- In a servo motor's holding brake, a friction ring is pressed against this part, which must not turn or give way.
- Datum: the face that meets the ring, on the shaft's axis.
- Friction ring: 54 mm outside, 44 mm inside, pressed on with 183 N; up to 1.8 N m acts on this face.
- Three posts, 6.5 mm across with M3 screws through them, carry the part at radius 30.5 mm, at 60°, 180° and 300°. Their ends lie in the datum face.
- A hub 35 mm across turns through the middle.
- The housing's bore round it is 70 mm.
- On the side away from the ring, the stator begins 4.5 mm from the datum.
- Dry and warm, with some friction dust.
- Annual need: 20,000.

The friction face must be flat, since the brake's travel is only tenths of a millimetre. The plate is blanked from S235, ground on both faces and nickel plated, which keeps rust from sticking the lining to it.

It is 69 mm across, 0.5 mm a side inside the housing. The 37 mm eye clears the hub by 1 mm and leaves the whole ring supported.

At 3 mm thick it stays 1.5 mm away from the stator. Each 53 mm span between posts carries 61 N, which bends the plate by less than 30 MPa, also beside the holes. Three 3.4 mm holes are countersunk on the stator's side to 6.72 mm, so the M3 heads lie flush and take none of that space. The screws clamp the plate on the posts, and this friction carries the torque.

CAD program (FreeCAD, mm):

```python
"""Fixed plate. z = 0 is the face on the stator's side; the brief's datum, the friction face, is at z = 3."""

from math import cos, radians, sin
import FreeCAD as App
import Part
from FreeCAD import Vector

M3_CLEAR = 3.4
M3_SINK = 6.72
BRAKE_D = 69
BRAKE_R = 30.5
FIXED_T = 3
FIXED_EYE_D = 37
POST_ANGLE = 60


def on_circle(radius, count, start=0):
    """Points evenly spaced on a circle."""
    return [(radius * cos(radians(a)), radius * sin(radians(a))) for a in (start + 360 * k / count for k in range(count))]


def ring(outer, inner, length):
    return Part.makeCylinder(outer / 2, length).cut(Part.makeCylinder(inner / 2, length))


plate = ring(BRAKE_D, FIXED_EYE_D, FIXED_T)

# 90 degree countersinks, open at z = 0
sink_depth = (M3_SINK - M3_CLEAR) / 2
for x, y in on_circle(BRAKE_R, 3, POST_ANGLE):
    plate = plate.cut(Part.makeCylinder(M3_CLEAR / 2, FIXED_T, Vector(x, y, 0)))
    plate = plate.cut(Part.makeCone(M3_SINK / 2, M3_CLEAR / 2, sink_depth, Vector(x, y, 0)))

result = plate.removeSplitter()
Part.show(result)
```
